- Job: join the end of a sliding wheel axle to a threaded rod, which sets the tension of a mower's track.
- Datum: the axle's centre, on the outer face of the track beam.
- Axle bolt: M12, square to the face, with a flange of 26.6 mm. It clamps the tab to the beam.
- Rod: M10, parallel to the beam, with its axis 18 mm out from the face. It runs toward the beam's middle, through a fixed lug where two nuts hold it square.
- Load: the track pushes the axle toward the lug with up to 1.15 kN for each tab.
- Room: on the beam's outer side the track's edge is 33 mm out from the face.
- Mud and wet grass; adjusted with spanners.
- 3,200 a year.

The tab turns a push along the rod into a push on the bolt, 90 degrees round a corner, so an angle does it. I cut it from 4 mm S235 and fold it once, 30 mm wide. The flat leg has a 13 mm hole for the bolt. It runs on 15 mm beyond the bolt, and this tail bears on the beam when the offset push tries to turn the tab.

The standing leg has its outer face 24 mm from the bolt. The fold begins 16 mm from the bolt, clear of the 13.3 mm flange radius. The leg stands 32 mm out, just inside the track's outer edge.

The rod is welded into a 10.25 mm hole. That hole lies close to the fold, so it is drilled after bending and stays round.

With no help from the rod, 1.15 kN at 16 mm gives 230 MPa in the 4 mm leg, about its yield. The rod, held square in its lug, shares that moment, and so does the tightened axle bolt.

CAD program (FreeCAD, mm):

```python
"""Pull tab. An angle under the axle bolt; the tension rod is welded into its standing leg."""

from math import cos, radians, sin

import FreeCAD as App
import Part
from FreeCAD import Vector

PLATE = 4
CLEAR = {3: 3.4, 4: 4.5, 5: 5.5, 6: 6.6, 8: 9, 10: 11, 12: 13}  # clearance holes
LUG_W = 30
LUG_H = 32
ROD_OFF = 18
TAB_REACH, TAB_TAIL, ROD_HOLE = 24, 15, 10.25


def polar(r, angle, centre=(0, 0)):
    return Vector(centre[0] + r * cos(radians(angle)), centre[1] + r * sin(radians(angle)), -LUG_W / 2)


# Section of the folded sheet, with an inside bend radius of one plate thickness
bend = (2 * PLATE, -TAB_REACH + 2 * PLATE)
outer = [polar(2 * PLATE, a, bend) for a in (180, 225, 270)]
inner = [polar(PLATE, a, bend) for a in (270, 225, 180)]
tail_out = Vector(0, TAB_TAIL, -LUG_W / 2)
tail_in = Vector(PLATE, TAB_TAIL, -LUG_W / 2)
end_out = Vector(LUG_H, -TAB_REACH, -LUG_W / 2)
end_in = Vector(LUG_H, -TAB_REACH + PLATE, -LUG_W / 2)

section = Part.Wire([
    Part.LineSegment(tail_out, outer[0]).toShape(),
    Part.Arc(*outer).toShape(),
    Part.LineSegment(outer[2], end_out).toShape(),
    Part.LineSegment(end_out, end_in).toShape(),
    Part.LineSegment(end_in, inner[0]).toShape(),
    Part.Arc(*inner).toShape(),
    Part.LineSegment(inner[2], tail_in).toShape(),
    Part.LineSegment(tail_in, tail_out).toShape(),
])
tab = Part.Face(section).extrude(Vector(0, 0, LUG_W))

bolt_hole = Part.makeCylinder(CLEAR[12] / 2, PLATE + 2, Vector(-1, 0, 0), Vector(1, 0, 0))
rod_hole = Part.makeCylinder(ROD_HOLE / 2, TAB_REACH + 1, Vector(ROD_OFF, 0, 0), Vector(0, -1, 0))
tab = tab.cut(bolt_hole).cut(rod_hole)

result = tab
Part.show(result)
```
